- Endless track for one side of a 3.4 kg inspection robot that carries up to 3.6 kg.
- Runs on two wheels of 93 mm diameter, 213 mm apart and 10 mm thick. Each has 11 teeth, 4.5 mm high and 5.4 mm wide at the root.
- A woven belt inside it takes the pull: 1 mm thick, on the inner face, with 27 holes of 14.5 mm. A second 1 mm layer, two pitches long, covers its joint.
- The robot's deck begins 27 mm inboard of the wheels' middle plane.
- Pull: 15 N a run at rest, 43 N more at peak torque, and kerb shocks estimated at 350 N.
- It must grip concrete, wet ramps and loose ground, and skid sideways when the robot turns.
- It is lifted on and off over the teeth by hand, with the front wheel slid back by up to 15 mm; slid forward again, that wheel tensions it.

Grip, sideways skidding and bending round a 93 mm wheel all point to rubber. I mould it endless on to the woven belt. Its inner length is 2 × 213 + π × 93 = 718 mm, so 27 holes give a pitch of 26.6 mm and eleven go round a wheel.

The band is 50.8 mm wide and 4 mm thick, which leaves 1.7 mm to the deck. Between each pair of holes stands a chevron lug, 5 mm high in the middle and 4 mm at the edges. Its ends sweep back by 11 mm, so it grips both along and across. Sides drafted by 15° let it leave the mould and give each lug a broad foot.

The holes are cut in a jig after curing, at 12 mm. That leaves 1.25 mm of rubber inside the fabric's 14.5 mm holes, so the teeth never rub on the weave. A tooth stands only 0.5 mm out of the band, well below the lugs.

The model, in CadQuery:

```python
"""Track. The rubber lines the holes that the wheels' teeth enter."""

import math
import cadquery as cq

WHEELBASE = 213
WHEEL_D = 93
TRACK_W, TRACK_T, TRACK_HOLE, LUGS = 50.8, 4, 12, 27
PLY_T, PLY_HOLE = 1, 14.5  # the carcass, on the belt's inner face
SPLICE_LUG, SPLICE_PITCHES = 4, 2  # its ends meet under the lug that follows this hole, counted from 0, and a second ply so many pitches long laps both
LUG_H, LUG_TOP, LUG_END_H, LUG_END_TOP, LUG_DRAFT = 5, 4.5, 4, 6, 15
LUG_APEX, LUG_SWEEP = 22, 11
FIRST_HOLE = -4  # along the top run, from the front wheel
TRACK_LENGTH = 2 * WHEELBASE + math.pi * WHEEL_D
TRACK_PITCH = TRACK_LENGTH / LUGS
AXLE_Y = WHEELBASE / 2


def on_track(s, height):
    """(y, z) about the track's middle, s along its inner face from the top of the front wheel to the rear, and height above that face."""
    half, s = TRACK_LENGTH / 2, s % TRACK_LENGTH
    if s >= half:
        return tuple(-v for v in on_track(s - half, height))
    angle = max(s - WHEELBASE, 0) / (WHEEL_D / 2)
    radius = WHEEL_D / 2 + height
    return min(s, WHEELBASE) - AXLE_Y + radius * math.sin(angle), radius * math.cos(angle)


TRACK_HOLES = [FIRST_HOLE + k * TRACK_PITCH for k in range(LUGS)]
SPLICE = TRACK_HOLES[SPLICE_LUG] + TRACK_PITCH / 2
ON_SPLICE = (0, *on_track(SPLICE, PLY_T))


def chevron(apex):
    """One lug, pointing forward on the top run, rooted in the belt."""
    root, end, centre = TRACK_T - 1, (apex + LUG_SWEEP, LUG_END_TOP, TRACK_T + LUG_END_H), (apex, LUG_TOP, TRACK_T + LUG_H)
    sections = []
    for x, (s, crest, top) in ((-TRACK_W / 2, end), (-LUG_APEX / 2, centre), (LUG_APEX / 2, centre), (TRACK_W / 2, end)):
        foot = crest + 2 * (top - root) * math.tan(math.radians(LUG_DRAFT))
        middle = cq.Vector(x, *on_track(s, 0))
        out = cq.Vector(x, *on_track(s, 1)) - middle
        along = cq.Vector(0, out.z, -out.y)
        points = [middle + along * (w / 2) + out * h for w, h in ((-foot, root), (foot, root), (crest, top), (-crest, top))]
        sections.append(cq.Wire.makePolygon(points, close=True))
    return cq.Solid.makeLoft(sections, True)


def track_hole_place(s):
    middle = cq.Vector(0, *on_track(s, 0))
    out = cq.Vector(0, *on_track(s, 1)) - middle
    return cq.Location(cq.Plane(origin=middle, xDir=(1, 0, 0), normal=out))


def track_pins(diameter, height):
    """A cylinder in every hole, centred on the belt's inner face."""
    return cq.Workplane("XY").pushPoints([track_hole_place(s) for s in TRACK_HOLES]).cylinder(height, diameter / 2)


def band(inner, outer):
    """An endless band between two heights above the wheels' rims."""
    outer_d, inner_d = WHEEL_D + 2 * outer, WHEEL_D + 2 * inner
    return (
        cq.Workplane("YZ")
        .slot2D(WHEELBASE + outer_d, outer_d)
        .extrude(TRACK_W / 2, both=True)
        .cut(cq.Workplane("YZ").slot2D(WHEELBASE + inner_d, inner_d).extrude(TRACK_W, both=True))
    )


def make_track_carcass():
    """The woven ply that carries the pull and keeps the pitch."""
    return band(0, PLY_T).cut(track_pins(PLY_HOLE, 2 * TRACK_T))  # its butted ends are drawn as one


def make_track_splice():
    """Cemented over both ends of the carcass, hole on hole, and cured in with it; it carries the pull across the joint."""
    return (
        cq.Workplane("XY")
        .rect(TRACK_W, SPLICE_PITCHES * TRACK_PITCH)
        .rarray(1, TRACK_PITCH, 1, SPLICE_PITCHES)
        .circle(PLY_HOLE / 2)
        .extrude(PLY_T)
    )


def track_plies():
    return make_track_carcass().union(make_track_splice().translate(ON_SPLICE))


def cured_track():
    """The rubber with its lugs, vulcanised on to the plies."""
    lugs = cq.Workplane("XY").newObject([chevron(s - TRACK_PITCH / 2) for s in TRACK_HOLES])
    return band(0, TRACK_T).cut(track_plies()).union(lugs)


result = cured_track().cut(track_pins(TRACK_HOLE, 2 * (TRACK_T + 1)))
```
